We need the rear cross member of a tracked mower's frame, 300 a year. It joins two side rails of 50 mm square steel tube. Their inner faces stand 720 mm apart, and all three members share one mid-height.

The front wall of a steel equipment box is welded along the member's rear face. Box and contents weigh about 95 kg, centred 155 mm behind the member's middle line. Treat the member as carrying all of that, in bending and in twist. A fuel tank of about 10 kg stands on its top face, on two pads 316 mm either side of the middle. It works outdoors in wet grass.

The box hangs behind the member, so twist matters as much as bending: 930 N x 155 mm is about 140 N m, and half of it goes to each rail. In an open 50 mm angle of 2.5 mm steel that would give some 340 MPa. A closed 50 mm square tube with the same wall sees about 6 MPa, and roughly 12 MPa in bending.

Strength alone would allow a smaller tube. I keep 50 mm so that its faces lie flush with the rails, which gives flat seats for box and tank pads. It is S235, sawn square at both ends to 720 mm, with no holes. The frame is painted once it is welded.

CAD program (build123d, mm):

```python
"""Rear tube."""

import math
from build123d import *

RAIL = 50
RAIL_WALL = 2.5
RAIL_Y = 385
RAIL_IN = RAIL_Y - RAIL / 2
CUT = Mode.SUBTRACT


def tan(degrees):
    return math.tan(math.radians(degrees))


def outline(*corners):
    """A polygon; a third number rounds that corner."""
    with BuildSketch() as s:
        Polygon(*[c[:2] for c in corners], align=None)
        for x, y, r in (c for c in corners if len(c) == 3):
            fillet(s.vertices().sort_by_distance((x, y, 0))[0], r)
    return s.sketch


def square_tube(size, wall):
    with BuildSketch() as s:
        RectangleRounded(size, size, 2 * wall)
        RectangleRounded(size - 2 * wall, size - 2 * wall, wall, mode=CUT)
    return s.sketch


REAR_L = 2 * RAIL_IN
length = REAR_L
start = 0
end = 0

a, b = RAIL * tan(start), RAIL * tan(end)
with BuildPart() as p:
    extrude(Plane.YZ.offset(-RAIL) * square_tube(RAIL, RAIL_WALL), length + 2 * RAIL)
    extrude(outline((-a, -RAIL), (length - b, -RAIL), (length + b, RAIL), (a, RAIL)), RAIL, both=True, mode=Mode.INTERSECT)

result = p.part
```
